A breaker slides forward out of its cassette. This fixed part, one on each side, locks it in while it is switched on. Positions are behind the frame's front / above the floor, with the breaker connected.

- Cassette side: flat inner face, 6.6 holes at -2/308 and 50/308. The breaker passes 9.5 from this face.
- Locking rod, 8 in diameter, on the breaker: at 68/264 when off, it must pass freely. Switched on, it rises 12 and must be blocked. At 50 travel (test) it must be free to rise.
- Trip lever on the left, 4 thick, at 54 to 58, underside at 317.5: lift it 8 between 12 and 32 travel; leave it down at 0 and from 48.
- A racking fork sweeps a radius of 85 about 75/412.
- Load from the rod: 250 N on a 300 pipe, 75 N m / 0.082 m = 915 N.
- 1000 a year.

All the functions lie in one plane, so the cam is a flat profile, laser cut from 6 mm S235. It is tapped M6, because plate and nut together would take 11.2 of the 9.5 available.

**Lock.** The heel's underside is at 268.5, which is 0.5 above the lowered rod. Its rear face is 1.5 ahead of the rod. A raised rod reaches 280 and overlaps this face by 11.5. The 915 N acts 32 below the screws, which are 52 apart, so each also takes 915 x 32 / 52 = 560 N up or down.

**Test.** Ahead of the heel the underside climbs at 28°. At 50 travel it is 284 high above the rod, which can then rise fully.

**Trip.** A hump on the upper edge reaches 325.5, or 8 above the lever's underside. On the way in, the lever climbs a 28° ramp. The hump ends at 53, 1 short of the connected lever.

The right-hand cam needs no hump, but keeping it makes both sides one part.

The model, in build123d:

```python
"""Interlock cam. The origin is on the lowered rod's axis, at 68/264 in the brief, and midway through the thickness; y points to the rear, z up."""

import math
from build123d import *

CAM_T, CAM_NOSE, CAM_HEEL, CAM_BOLTS, CAM_BOLT_Z = 6, (-14, 301), 48, (-2, 50), 308
LOCK_AT = (68, 264)
LOCK_D = 8
LOCK_PLAY = 0.5
CAM_LAND, CAM_LIFT, CAM_RAMP, CAM_HELD, CAM_DOWN = 317, 8, 12, 32, 48  # travels at which the lever is up, begins to fall and is down
SEESAW_Y = 56
SEESAW_T = 4


def seen_from(origin, *points):
    return [(p[0] - origin[0], p[1] - origin[1], *p[2:]) for p in points]


O = (0, 0)


def outline(*corners):
    """A polygon; a third number rounds that corner."""
    stations = []
    for k, corner in enumerate(corners):
        here = Vector(*corner[:2])
        if len(corner) == 2:
            stations.append([here])
            continue
        a, b = ((Vector(*corners[n % len(corners)][:2]) - here).normalized() for n in (k - 1, k + 1))
        half, r = math.radians(a.get_angle(b)) / 2, corner[2]
        stations.append([here + a * (r / math.tan(half)), here + (a + b).normalized() * (r / math.sin(half) - r), here + b * (r / math.tan(half))])
    edges = []
    for this, following in zip(stations, stations[1:] + stations[:1]):
        if len(this) == 3:
            edges.append(Edge.make_three_point_arc(*this))
        if (this[-1] - following[0]).length > 1e-6:
            edges.append(Edge.make_line(this[-1], following[0]))
    face = Face(Wire(edges))
    return face if face.normal_at().Z > 0 else outline(*corners[::-1])


def disc(d, at=O):
    return Face(Wire.make_circle(d / 2, Plane((*at, 0))))


def pad(across, start, end, *sketches, taper=0, mode=Mode.ADD):
    """Extrudes sketches from start to end; with a taper they narrow toward the end."""
    plane, sense = {"x": (Plane.YZ, 1), "y": (Plane.XZ, -1), "z": (Plane.XY, 1)}[across]
    plane, amount = plane.offset(sense * start), sense * (end - start)
    if not taper:
        return extrude([plane * s for s in sketches], amount, dir=plane.z_dir, mode=mode)
    drafted = [extrude(s, abs(amount), taper=taper, mode=Mode.PRIVATE) for s in sketches]
    return add([plane * (s if amount > 0 else s.mirror(Plane.XY)) for s in drafted], mode=mode)


def cut(across, start, end, *sketches, taper=0):
    pad(across, start, end, *sketches, taper=taper, mode=Mode.SUBTRACT)


def drill(across, start, end, d, *centres):
    cut(across, start, end, *[disc(d, at) for at in centres])


sole, back = LOCK_AT[1] + LOCK_D / 2 + LOCK_PLAY, LOCK_AT[0] - LOCK_D / 2 - 3 * LOCK_PLAY
ahead, behind, crest = SEESAW_Y - SEESAW_T / 2, SEESAW_Y + SEESAW_T / 2, CAM_LAND + LOCK_PLAY + CAM_LIFT
hump = [(ahead - 1, CAM_LAND, 2), (ahead - CAM_RAMP, crest, 3), (behind - CAM_HELD, crest, 3), (behind - CAM_DOWN, CAM_LAND, 2)]
with BuildPart() as cam:  # the risen rod stands behind its heel; its hump lifts the interlock lever
    pad("x", -CAM_T / 2, CAM_T / 2, outline(*seen_from(LOCK_AT, (CAM_NOSE[0], CAM_LAND, 3), (*CAM_NOSE, 3), (CAM_HEEL, sole, 10), (back, sole, 1), (back, CAM_LAND, 1), *hump)))
    drill("x", -CAM_T, CAM_T, 6, *seen_from(LOCK_AT, *[(y, CAM_BOLT_Z) for y in CAM_BOLTS]))

result = cam.part
```
